Design the lower half of the pod that clamps a drone's motor onto its arm. The upper half is settled.

Datum: the motor shaft's axis where it crosses the tube's axis; x outward, z up.

- Upper half: meets yours at z = 0. Its outline is a circle of radius 79 round the shaft plus a box back to x = -138, 100 wide.
- Tube: 50 mm carbon, ending at x = 34. An 8 mm steel pin crosses it at x = -66, down to z = -30.
- Motor screws: four M5 at x = ±30, y = ±34, from below, in 7 mm steel sleeves that end at z = -6, with a 10 mm washer under each head.
- Controller screws: four M4 at x = -125 and -85, y = ±41, heads bearing at z = -4.
- Rear arms: an atomizer flange, 54 mm across, at z = -34, on two M4 at y = ±21; its cable at the centre, a 10 mm hose at x = 45.

Thrust is 450 N upward. Rain and wash water get in. 8,000 a year, one version for all arms.

Thrust lifts the motor, its screws lift this half, and this half lifts the tube. So the load runs from the screw seats into whatever cradles the tube: 450 / 4 = 113 N a screw. That is light work for a ribbed shell, and one PA6-GF30 moulding holds all the seats.

The wall is 3 mm. Three cross ribs, at x = -66, -30 and 30, rise from the floor and are cut to the tube. The cradle is 0.08 mm smaller than the tube, so the closed halves grip it. A socket round the steel pin keys the pod against twisting and sliding.

The motor's bosses are cored from below up to z = -6, so the screw heads sit inside and bear where the sleeves end. The sleeves carry the clamping force, and the plastic can't creep away under it.

The floor at z = -34 has the atomizer's holes, a 16 mm hole for the hose's grommet, and two 5 mm drains.

One drain is at x = -48, but the rib at x = -66 closes the tray from wall to wall. With that drain alone, water behind the rib couldn't get out: the bay is 67 mm long and could fill 31 mm deep, up to the joint. So the second drain goes through that bay's floor, at x = -100, y = 0.

CAD program (build123d, mm):

```python
"""Saddle cup. Lower half of the pod; it closes on the upper half all round, and has two drains."""

import math
from build123d import *

X, Y, Z = Vector(1, 0, 0), Vector(0, 1, 0), Vector(0, 0, 1)
BOTH = (1, -1)
CUT = Mode.SUBTRACT
CLEAR = {3: 3.4, 4: 4.5, 5: 5.5, 6: 6.6}  # clearance holes, ISO 273 medium
POD_BLEND = 2
ROOT_BLEND = 1
RAIL_OUT = 185
RAIL_TOP = 35
SLEEVE_HOLE = 7.1
PIN_X = 220
TUBE_D = 50
ROOT_T = 7
LATCH_Z = 20
LATCH_H = 23.6
POD_R, POD_TAIL, POD_HALF, POD_WALL, TRAY_R, DECK, TUBE_PAST = 79, -138, 50, 3, 8, 34, 34
POD_RIBS, PEG_X, PEG_D, PEG_L, CRADLE_D = (-66, -30, 30), -66, 8, 60, TUBE_D - 0.08  # the cradles are tight on the tube, and a steel pin keys them to it
MOTOR_SCREWS = [(s * 30, t * 34) for s in BOTH for t in BOTH]
ESC_X = -105
ESC_L = 54
ESC_SCREWS = [(ESC_X + s * 20, t * 41) for s in BOTH for t in BOTH]
ESC_FOOT = DECK + 1.6
BASE_R = 64
RING_D = 132
RING_TOP = 74
STALK_SCREW = 21
DISC_D = 80
HOSE_X = 45
CHIN_RIM = [(178, 342), (178, 370), (127, 433), (63, 463)]
CHIN_TOP = 28
TAIL_RIM = [(184, 342), (184, 374), (130, 410)]
GATES = {"root": ((RAIL_OUT - PIN_X + ROOT_T / 2, 21.5, LATCH_Z - LATCH_H / 2), Y, (ROOT_T, 6)), "socket": ((33, 20.8, 0), Y, (9, 9)),
         "lever": ((7.3, -14.6, 0), -Y, (5, 18)), "leg socket": ((16.5, 0, -1), X, (14, 2)), "tee": ((-25, 1, 1.3), -X, (4, 2)), "saddle": ((POD_R, 0, 1.2), X, (8, 2.4)), "cup": ((POD_R, 0, -1.2), X, (8, 2.4)),
         "controller": ((ESC_X - ESC_L / 2, 0, ESC_FOOT + 1), -X, (30, 2)), "lens": ((11, 0, 0.5), X, (3, 1)), "base": ((BASE_R, 0, DECK + 1.5), X, (10, 3)),
         "rotor cap": ((RING_D / 2 + 3, 0, RING_TOP + 3.2), X, (10, 2.4)), "blade": ((-20, 0, 0), -X, (3, 3)), "disc": ((DISC_D / 2, 0, 0.7), X, (3, 1.4)),
         "nose": ((0, -469.2, 23), -Y, (12, 2)), "tail": ((0, TAIL_RIM[-1][1], RAIL_TOP + 1), Y, (12, 2)),
         "chin": ((0, CHIN_RIM[-1][1], CHIN_TOP - 1), Y, (12, 2)), "tail pan": ((0, TAIL_RIM[-1][1], RAIL_TOP - 1), Y, (12, 2))}


def outline(plane, corners):
    """A sketch through corners (u, v) or (u, v, radius); a negative radius is a chamfer."""
    if sum(a[0] * b[1] - b[0] * a[1] for a, b in zip(corners, corners[1:] + corners[:1])) < 0:
        corners = corners[::-1]
    with BuildSketch(plane) as sketch:
        Polygon(*[c[:2] for c in corners], align=None)
        for u, v, radius in [c for c in corners if len(c) == 3 and c[2]]:
            (fillet if radius > 0 else chamfer)(sketch.vertices().sort_by_distance((u, v, 0))[0], abs(radius))
    return sketch.sketch


def pad(plane, corners, height, draft=0, mode=Mode.ADD):
    """Extrudes an outline, against the plane's normal if the height is negative; with draft it narrows as it goes."""
    face = outline(plane, corners).face()
    extrude(face if height > 0 else -face, abs(height), taper=draft, mode=mode)


def tapered(corners, z, height, draft):
    """A loose block that stands on that level, or hangs from it if the height is negative, and narrows as it goes."""
    block = extrude(outline(Plane.XY, corners), abs(height), taper=draft, mode=Mode.PRIVATE)
    return Pos(0, 0, z) * (block if height > 0 else block.mirror(Plane.XY))


def oblong(u0, u1, v0, v1, radius=0):
    return [(u0, v0, radius), (u1, v0, radius), (u1, v1, radius), (u0, v1, radius)]


def level(z):
    return Plane.XY.offset(z)


def post(at, way, d, length, draft=0, mode=Mode.ADD):
    """A round boss from at along way; with draft it narrows as it goes."""
    plane, tip = Plane(at, z_dir=way), d / 2 - length * math.tan(math.radians(draft))
    add(Solid.make_cone(d / 2, tip, length, plane) if draft else Solid.make_cylinder(d / 2, length, plane), mode=mode)


def inside_corners(shape):
    """The sharp edges at which two faces meet in a hollow."""
    met, found = {}, ShapeList()
    for face in shape.faces():
        for edge in face.edges():
            normal = face.normal_at(edge @ 0.5)
            if edge in met and normal.cross(met[edge]).dot(edge % 0.5) < -0.1:
                found.append(edge)
            met[edge] = normal
    return found


def rounded(room):
    """A hollow's solid, blended at all edges but those of its mouth on z = 0."""
    return room.fillet(POD_BLEND, room.edges().filter_by(lambda edge: abs((edge @ 0.5).Z) > 0.01))


def blend_roots(shape, room):
    """Rounds the roots of the ribs and bosses that stand in a hollow."""
    fillet(inside_corners(shape).filter_by(lambda edge: room.is_inside(edge @ 0.5, 0.01)), ROOT_BLEND)


def gate_land(name):
    """A small flat on the parting line, from which the gate is cut"""
    at, out, (width, depth) = GATES[name]
    add(Plane(at, x_dir=out, z_dir=Z) * Solid.make_box(1.2, width, depth, Plane((-1, -width / 2, -depth / 2))))


def polar(radius, angle):
    return radius * math.cos(math.radians(angle)), radius * math.sin(math.radians(angle))


def regular(flats, count=6):
    return [polar(flats / 2 / math.cos(math.pi / count), (k + 0.5) * 360 / count) for k in range(count)]


def faceted(facets, inside, radius=0, inset=0, low=-600, high=600):
    """The convex body round the point inside that the facets and their mirror images bound, inset all round, with blended edges."""
    body = Solid.make_box(1200, 1200, high - low, Plane((-600, -600, low)))
    for side in BOTH:
        for facet in facets:
            a, b, c = (Vector(side * p[0], p[1], p[2]) for p in facet)
            normal = (b - a).cross(c - a).normalized()
            normal *= math.copysign(1, normal.dot(a - Vector(inside)))
            if side > 0 or abs(normal.X) > 1e-6 and not inside[0]:
                body = body.split(Plane(a - normal * (radius or inset), z_dir=normal), Keep.BOTTOM)
    return body.offset_3d([], radius - inset, kind=Kind.ARC) if radius else body


def tray_boss(s, x, y, r, inset, radius, z, height):
    """A boss or its pocket, from a screw to the tray's side; the upper half's inboard ones fill their corners."""
    t = math.copysign(1, y)
    plan = oblong(POD_TAIL + inset if s > 0 and x < ESC_X else x - r, x + r, y - t * r, t * (POD_HALF - inset))
    block = tapered(plan, z, height, 0.6)
    return block.fillet(radius, block.edges().sort_by(Axis.Z)[4:8])


def clamp_bosses(s):
    """Bosses for the screws and the key pin, in the upper (1) or the lower half."""
    height = DECK - POD_WALL + 1
    for x, y in MOTOR_SCREWS:
        post((x, y, s * height), Z * -s, 15.5, height, 0.6)
    for x, y in ESC_SCREWS:
        add(tray_boss(s, x, y, 6.8, -6, POD_BLEND + 2.3, s * height, -s * height) & pod_tray(s, POD_WALL / 2))
    post((PEG_X, 0, s * height), Z * -s, PEG_D + 7, 9, 1)


def clamp_cores(s, motor_seat, tray_seat):
    """Cores the bosses out, and cuts the key pin's socket and the tube's cradle."""
    mouth = 0 if s > 0 else -DECK
    for x, y in MOTOR_SCREWS:
        post((x, y, mouth), Z, 11, motor_seat - mouth, 0.6, CUT)
        post((x, y, motor_seat), Z, SLEEVE_HOLE, 6, -1, CUT)
    for x, y in ESC_SCREWS:
        add(tray_boss(s, x, y, 4.5, POD_WALL + 0.3, POD_BLEND, mouth, tray_seat - mouth), mode=CUT)
        post((x, y, tray_seat), Z, CLEAR[4], 6, -1, CUT)
    post((PEG_X, 0, s * (PEG_L / 2 + 0.5)), Z * -s, PEG_D + 0.15, 14, -0.6, CUT)
    post((POD_TAIL - 1, 0, 0), X, CRADLE_D, TUBE_PAST - POD_TAIL + 2, mode=CUT)


def pod_tray(s, inset):
    """The pod's box under the controller, in the upper (1) or the lower half."""
    return tapered(oblong(POD_TAIL + inset, -40, inset - POD_HALF, POD_HALF - inset, TRAY_R - inset), 0, s * (DECK - inset), 1.5)


CUP_SEAT, TRAY_SEAT = -6, -4  # where the screws bear; those of the motor do so on steel sleeves that reach its base
HOSE_HOLE, DRAINS = 16, [(-48, 0), (-100, 0)]  # one on each side of the rib that closes the tray
TRAY_BEVEL = ((POD_HALF, 0, -8), (POD_HALF, 10, -8), (18, 0, -DECK))


def cup_lobes(inset):
    """The faceted bowl under the motor, and the bevelled tray."""
    with BuildPart() as bowl:
        post((0, 0, 0), -Z, 2 * (POD_R - inset), DECK - inset, 6)
        add(tapered(regular(2 * (POD_R + 3.3 - 1.15 * inset), 8), 0, -DECK, 30), mode=Mode.INTERSECT)
    return bowl.solid(), (pod_tray(-1, inset) & faceted([TRAY_BEVEL], (0, 0, 0), inset=inset).rotate(Axis.Z, 90)).solid()


floor = POD_WALL - DECK
body, room = Solid.fuse(*cup_lobes(0)), Solid.fuse(*map(rounded, cup_lobes(POD_WALL)))
body = body.fillet(ROOT_BLEND, inside_corners(body))
with BuildPart() as part:
    add(body)
    add(room, mode=CUT)
    for x in POD_RIBS:
        half = POD_HALF - 1.5 if x == PEG_X else MOTOR_SCREWS[0][1]
        pad(level(floor - 1), oblong(x - 1.6, x + 1.6, -half, half), 1 - floor, 0.7)
    clamp_bosses(-1)
    add(body, mode=Mode.INTERSECT)
    blend_roots(part.part, room)
    clamp_cores(-1, CUP_SEAT, TRAY_SEAT)
    for x, y, d in ((0, 0, 14), *[(*at, 5) for at in DRAINS], (HOSE_X, 0, HOSE_HOLE), (0, STALK_SCREW, CLEAR[4] + 0.2), (0, -STALK_SCREW, CLEAR[4] + 0.2)):
        post((x, y, -DECK), Z, d, POD_WALL, 2, CUT)
    gate_land("cup")

result = part.part
```
